The second-stage rotor of a vacuum pump is driven from behind and drives a small oil pump in front. Lengths are in mm from the chamber's end faces.

- Chamber: Ø90, 26 long, its centre 9 below the shaft line. The rotor seals against its top through an oil film and must never touch.
- Two vanes, 8.94 thick and 40 high, slide in line across the rotor, with a spring between them.
- Rear: Ø25 bearing. The driving shaft ends 13 behind the chamber, with a slot 10 wide and 8 deep.
- Front: Ø25 bearing, 16.5 long; a seal for a Ø20 shaft; then the oil pump, whose cover lies 32 ahead of the chamber. Its blade, 4.92 thick and 6.9 wide, slides across the shaft's end.
- Loads: 5.1 N m running, 12.8 N m at a blocked start, 260 N from gas, pressing away from the chamber's top, 1,400 rpm, oil at 75 °C.
- Needed: 3,000 a year.

Drum, journals, tongue and pump shaft must run on one axis, so they are one piece of C45, turned and then ground.

The bore's top is 36 mm from the shaft line. A 71.95 mm drum leaves 0.025 mm there. The journals are 24.97 mm, so at nominal sizes the rotor can rise 0.015 mm in its bearings and still clear; the gas load also presses it away from the top. The drum is 25.9 mm long, for 0.1 mm of end play. No grinding wheel leaves a sharp corner where a journal meets the drum, and a radius of even 0.2 mm there would ride on the bearings' sharp edges and take up the end play. So each journal has a relief groove at the drum, 2.5 mm wide and 0.3 mm deep. It runs 0.2 mm into the drum's face, out to Ø27.4, so that the wheel clears the face too. The shorter journal, behind the drum, keeps 10 mm of bearing; even if it took all 260 N, that would be 1 N/mm².

One 9 mm slot runs right through the drum, so the two vanes can share a spring. It reaches 0.5 mm into each journal, which lets it be broached to full length. The journals alone hold the two halves together.

The rear ends in a tongue 9.9 mm thick and 8 mm long. The 20 mm nose carries the seal and ends 31.9 mm ahead of the drum, just short of the cover. A slot 5 mm wide and 7 mm deep takes the blade.

CAD program (build123d, mm):

```python
"""Second-stage (LV) rotor. Its origin is on the shaft line at the drum's rear face; z points to the front."""

from build123d import *

ON, UNDER = (Align.CENTER, Align.CENTER, Align.MIN), (Align.CENTER, Align.CENTER, Align.MAX)
CUT, SIDES = Mode.SUBTRACT, (-1, 1)
SEAL_D = 20
ROTOR_D = 71.95
BEARING = 25
JOURNAL = 24.97
RELIEF_W, RELIEF_DEPTH, RELIEF_IN = 2.5, 0.3, 0.2  # along the journal, into it, and into the drum's face
END_PLAY = 0.1
LV_L = 26
END_T = 22
PUMP_T = 10
SLOT = 9
SLOT_R = 0.5
LV_REAR = 12.5
LV_FRONT = 16
LV_NOSE = END_T + PUMP_T - 0.1
TONGUE_L = 8
TONGUE_T = 9.9
PUMP_DEPTH = 7
BLADE_SLOT = 5
LV_BODY = LV_L - END_PLAY


def grinding_relief():
    """The groove where a journal leaves the drum. Its origin is on the drum's face; z points along the journal."""
    r = JOURNAL / 2
    with BuildPart() as groove:
        with BuildSketch(Plane.XZ) as section:  # both flanks run on into the open
            Polygon((r - RELIEF_DEPTH, -RELIEF_IN), (r + 0.2, -RELIEF_IN), (r + 2.2, RELIEF_IN),
                    (r + RELIEF_DEPTH, RELIEF_W + 1.1), (r - RELIEF_DEPTH, RELIEF_W - 1.1), align=None)
            fillet(section.vertices().group_by(Axis.X)[0], 0.4)
        revolve(axis=Axis.Z)
    return groove.part


def rotor(length, rear, front):
    """A drum on its journals, with a broached slot."""
    relief = grinding_relief()
    with BuildPart() as drum:
        with Locations((0, 0, -rear)):
            Cylinder(JOURNAL / 2, rear + length + front, align=ON)
        chamfer(drum.edges().filter_by(GeomType.CIRCLE), 0.5)
        Cylinder(ROTOR_D / 2, length, align=ON)
        with Locations(Plane((0, 0, 0), z_dir=(0, 0, -1)), Plane((0, 0, length))):
            add(relief, mode=CUT)
        with BuildSketch(Plane.YZ):
            with Locations((0, length / 2)):
                RectangleRounded(SLOT, length + 2 * SLOT_R, SLOT_R)
        extrude(amount=ROTOR_D, both=True, mode=CUT)
    return drum.part


with BuildPart() as body:
    add(rotor(LV_BODY, LV_REAR + TONGUE_L, LV_FRONT))
    with Locations([(s * (TONGUE_T + BEARING) / 2, 0, -LV_REAR) for s in SIDES]):
        Box(BEARING, BEARING, TONGUE_L, align=UNDER, mode=CUT)
    with Locations((0, 0, LV_BODY + LV_NOSE)):  # the nose is a seal track and the oil pump's rotor
        Cylinder(SEAL_D / 2, LV_NOSE - LV_FRONT, align=UNDER)
        chamfer(body.edges().sort_by(Axis.Z)[-1], 0.3)
        Box(BEARING, BLADE_SLOT, PUMP_DEPTH, align=UNDER, mode=CUT)

result = body.part
```
